Two drive wheels of a 40 kg indoor robot hang in one sprung cradle, which swings about two pins in line. Design the piece that joins the cradle's cross bar to one pin.

Datum is the pin's axis, which runs across the robot. The bar's flat front face stands 27.5 mm behind it. The bar is 40 mm high with its middle 34 mm above the axis, and has two M6 threads 10 mm above and below that middle. The 10 mm pin runs in two flanged plastic bushes, 12 mm outside, with flanges 1 mm thick. They sit between bracket cheeks 43 mm apart, whose floor lies 18 mm below the axis.

The cradle swings 5 degrees each way. A sideways shove on the robot puts 200 N up or down on the pin, and the drive adds 95 N along the direction of travel. Yearly need: 200.

The pin lies ahead of the bar and below it, so the piece has to reach both ways and hold two bushes in line. A U does that in one part: its web lies on the bar and its two ears carry the bushes, as far apart as the bracket allows. The ears measure 40 mm outside; with both flanges that makes 42 mm, and leaves 1 mm of play.

I cut it from 4 mm S355, bend it twice and ream both 12 mm seats together, since bending alone won't line them up. Powder coat follows, with both seats plugged: a coat 0.08 mm thick would narrow them by 0.16 mm, and the bushes would pinch the pin.

Each ear drops from the web in an L. Round the pin it is 28 mm wide with rounded corners, which clear the bracket's floor by more than 3 mm through the swing.

The worst loads together, up and forward, try to peel the web off about its upper edge with 200 × 27.5 + 95 × 53 = 10.5 N m. The lower screw stands 29 mm below that edge and holds that with about 360 N, which is little for an M6.

The part in CadQuery (millimetres):

```python
"""Pivot lug. A U on the front of the tie, the cradle's cross bar, whose two ears carry a pivot's bushes.

The pin's axis runs along x at y = -135, z = 64; the robot's front is towards -y, and z points up.
"""

import cadquery as cq

PIVOT_Y, PIVOT_Z, PIVOT_D, SWING_W, SWING_H, SWING_T = -135, 64, 10, 40, 28, 4
TIE = (15, 40)
TIE_AT = (-100, 98)
LUG_Y, LUG_H, LUG_PITCH = TIE_AT[0] - TIE[0] / 2, 38, 20  # the tie's front face, the web's height and the pitch of its two screws
CLEAR = {2.5: 2.7, 3: 3.4, 4: 4.5, 5: 5.5, 6: 6.6}


def block(width, back, height, r):
    """An upright block from in front of the ears to back, with its two rear corners rounded."""
    front = PIVOT_Y - 20
    return (
        cq.Workplane("XY", origin=(0, front, 0))
        .box(width, back - front, height, centered=(True, False, False))
        .edges("|Z and >Y")
        .fillet(r)
    )


eye = SWING_H / 2
low, high = TIE_AT[1] - LUG_H / 2, TIE_AT[1] + LUG_H / 2

# the folded sheet; every bend has an inside radius of SWING_T
sheet = block(SWING_W, LUG_Y, high + 1, 2 * SWING_T).cut(
    block(SWING_W - 2 * SWING_T, LUG_Y - SWING_T, high + 1, SWING_T)
)

# the outline of the ears and the web, seen from the side
ear = (
    cq.Workplane("YZ", origin=(-SWING_W, 0, 0))
    .polyline([
        (LUG_Y + 1, low),
        (LUG_Y + 1, high),
        (PIVOT_Y - eye, high),
        (PIVOT_Y - eye, PIVOT_Z - eye),
        (PIVOT_Y + eye, PIVOT_Z - eye),
        (PIVOT_Y + eye, low),
    ])
    .close()
    .moveTo(PIVOT_Y, PIVOT_Z)
    .circle((PIVOT_D + 2) / 2)
    .extrude(2 * SWING_W)
    .edges("|X and (<Y or <Z)")
    .fillet(eye - 2)
    .edges(cq.selectors.NearestToPointSelector((0, PIVOT_Y + eye, low)))
    .fillet(3)
)

# the web's two screws
screws = (
    cq.Workplane("XZ", origin=(0, LUG_Y + 1, TIE_AT[1]))
    .rarray(1, LUG_PITCH, 1, 2)
    .circle(CLEAR[6] / 2)
    .extrude(SWING_T + 2)
)

result = sheet.intersect(ear).cut(screws)
```
